- Guides the washable air filter in front of a chiller's condenser. One part serves below the filter and, turned over, above it.
- The filter is a plastic mesh panel, 305 long, 260 high and 12 thick. Once a month the user slides it out to the right by hand and puts it back, perhaps still damp.
- Datum: cabinet's front and floor. The lower rail sits on a steel base at 72 mm height, the upper one under a steel deck at 336 mm.
- The filter's middle plane is 51 mm behind the front. The condenser's end plates begin at 60 mm, and the louvres in front reach back to 10 mm.
- Load: the filter's own 120 g and the drag of the air.
- 800 a year.

The filter has to slide freely yet stay upright in the air stream, so each rail is a simple U. I laser cut it from 1.2 mm galvanised steel, which stands a damp filter without paint and spot welds to base and deck. The U is narrow, so it is folded over a mandrel.

Outside it is 15.4 mm wide, which leaves 13 mm inside: 0.5 mm of play on each side of the 12 mm filter. Its back face then lies at 51 + 7.7 = 58.7 mm, 1.3 mm clear of the condenser's end plates.

The legs are 10 mm high. Between the two channel floors there are 264 − 2.4 = 261.6 mm for a 260 mm filter, which leaves 1.6 mm. The bends have a radius of 1.2 mm inside, so the floors are flat for only 13 − 2.4 = 10.6 mm, and a square-edged filter rides 0.22 mm up on the radii. Its play in height is thus 1.6 − 2 × 0.22 = 1.2 mm. Resting on the lower rail, it still stands 7.4 mm deep in the upper one and can't tip out.

Each rail is 200 mm long and guides the middle of the 305 mm filter.

The part in CadQuery (millimetres):

```python
"""Filter rail, drawn as the lower one.

The origin is the middle of its underside, 51 mm behind the cabinet's front
and 72 mm above the floor. X runs along the rail, Y to the back, Z up.
"""

import cadquery as cq

T = 1.2
RAIL_L = 200
RAIL_W = 15.4
RAIL_H = 10

channel = (
    cq.Workplane("XY")
    .box(RAIL_L, RAIL_W - 2 * T, RAIL_H, centered=(True, True, False))
    .faces("<Z")
    .edges("|X")
    .fillet(T)
    .translate((0, 0, T))
)

result = (
    cq.Workplane("XY")
    .box(RAIL_L, RAIL_W, RAIL_H, centered=(True, True, False))
    .faces("<Z")
    .edges("|X")
    .fillet(2 * T)
    .cut(channel)
)
```
